Design the lid that closes the underside of a micro servo and anchors its case screws. All depths run down from the seam with the middle case, which is 22.9 × 12 mm with 0.8 mm corners; x is from the case's centre.

A 12 mm motor at x = 5 reaches 4.8 mm deep, and its solder tags and wires 6.1 mm. Two lips on the middle case enter 1 mm, between x = -8 and 0.5, with outer faces 10.54 mm apart. Four M1.2 thread-forming screws arrive at ±10.45, ±5 with their tips 3.6 mm deep; the shop has no tap of that size. At the end x = -11.45 a rubber grommet with a 5 × 2.7 mm neck and a 5.8 × 4.5 × 0.8 mm inner flange is centred 0.7 mm deep, and must stay put when the lead is tugged. 10,000 are needed yearly, for dry outdoor use.

The screws form their threads here, so the cup is metal: 6061-T6, milled from the open side. The pilot holes are 1.1 mm across and 4.5 mm deep, which leaves 0.9 mm below the tips. A small countersink keeps the raised first thread off the seam.

The cup is 8.1 mm high. Room and motor bore end on a sill 5.0 mm below the seam, 0.2 mm under the motor, so the sill catches the motor if its bond fails. Inside the sill a well goes down to a 0.8 mm floor and gives tags and wires their space.

The bore is 12.1 mm, wider than the case, so a 3.2 mm window in each broad face takes away the feathered edges.

The grommet's notch is 1.9 mm deep, 0.15 mm less than the neck needs, so the neck is squeezed. A wider seat inside makes room for the flange, which bears on the end wall when the lead is tugged.

The model, in build123d:

```python
"""Bottom cup, open side up. z runs up from its base, so the seam is at z = 8.1."""

from build123d import *

LENGTH, WIDTH, CORNER_R = 22.9, 12, 0.8
CUP_H = 8.1
WALL, ROOM_R = 0.7, 4  # the room's wall and corner radius
ROOM_L, ROOM_W = LENGTH - 2 * WALL, WIDTH - 2 * WALL
WINDOW_W = 3.2
SCREW_INSET = 1
SCREW_CLEAR_D = 1.3
SCREW_PILOT_D = 1.1
SCREW_PILOT_DEPTH = 4.5
SCREW_X, SCREW_Y = LENGTH / 2 - SCREW_INSET, WIDTH / 2 - SCREW_INSET
SCREWS = [(sx * SCREW_X, sy * SCREW_Y) for sx, sy in ((-1, -1), (1, -1), (1, 1), (-1, 1))]
MESH_1 = (0.2, 10, 40, 0.5, 0.05)
MESH_4 = (0.3, 9, 29, 2.3, 0.01)
OUTPUT_X = -5.7
PIN_X = OUTPUT_X + MESH_4[0] * (MESH_4[1] + MESH_4[2]) / 2
MOTOR_X = PIN_X + MESH_1[0] * (MESH_1[1] + MESH_1[2]) / 2
BASE_CHAMFER, SILL_Z = 0.3, 3.1
FLOOR_T, LEDGE_W, CUP_BORE_D = 0.8, 0.5, 12.1
GROMMET_Z = 7.4
GROMMET_TIP = (5, 2.7)
GROMMET_FLANGE_H = 4.5
GROMMET_SQUEEZE = 0.15
FLANGE_SEAT_W, FLANGE_SEAT_L, FLANGE_SEAT_R = 7.2, 2.4, 1
NOTCH_W, NOTCH_H = GROMMET_TIP[0], GROMMET_TIP[1] - 2 * GROMMET_SQUEEZE
FLANGE_SEAT_H = GROMMET_FLANGE_H + 0.2


def grommet_notch(z):
    """The notch for the grommet's neck and the seat for its flange, round a lead at height z."""
    with BuildPart() as notch:
        with Locations((-LENGTH / 2, 0, z)):
            Box(2 * WALL + 1, NOTCH_W, NOTCH_H)
        with BuildSketch(Plane.XY.offset(z)):
            with Locations((-ROOM_L / 2 + FLANGE_SEAT_L / 2, 0)):
                RectangleRounded(FLANGE_SEAT_L, FLANGE_SEAT_W, FLANGE_SEAT_R)
        extrude(amount=FLANGE_SEAT_H / 2, both=True)
    return notch.part


with BuildPart() as cup:
    with BuildSketch():
        RectangleRounded(LENGTH, WIDTH, CORNER_R)
    extrude(amount=CUP_H)
    chamfer(cup.edges().group_by(Axis.Z)[0], BASE_CHAMFER)
    # the room, the motor's bore and the windows end on one sill
    with BuildSketch(Plane.XY.offset(SILL_Z)):
        RectangleRounded(ROOM_L, ROOM_W, ROOM_R)
        with Locations((MOTOR_X, 0)):
            Rectangle(LENGTH, WIDTH, align=(Align.MIN, Align.CENTER), mode=Mode.SUBTRACT)
            Circle(CUP_BORE_D / 2)
            Rectangle(WINDOW_W, WIDTH + 2)
    extrude(amount=CUP_H, mode=Mode.SUBTRACT)
    # well for the motor's tags and wires
    with BuildSketch(Plane.XY.offset(FLOOR_T)):
        RectangleRounded(ROOM_L - 2 * LEDGE_W, ROOM_W - 2 * LEDGE_W, ROOM_R - LEDGE_W)
    extrude(amount=CUP_H, mode=Mode.SUBTRACT)
    add(grommet_notch(GROMMET_Z), mode=Mode.SUBTRACT)
    with Locations(*[(x, y, CUP_H) for x, y in SCREWS]):
        CounterSinkHole(SCREW_PILOT_D / 2, SCREW_CLEAR_D / 2, SCREW_PILOT_DEPTH, 90)

result = cup.part
```
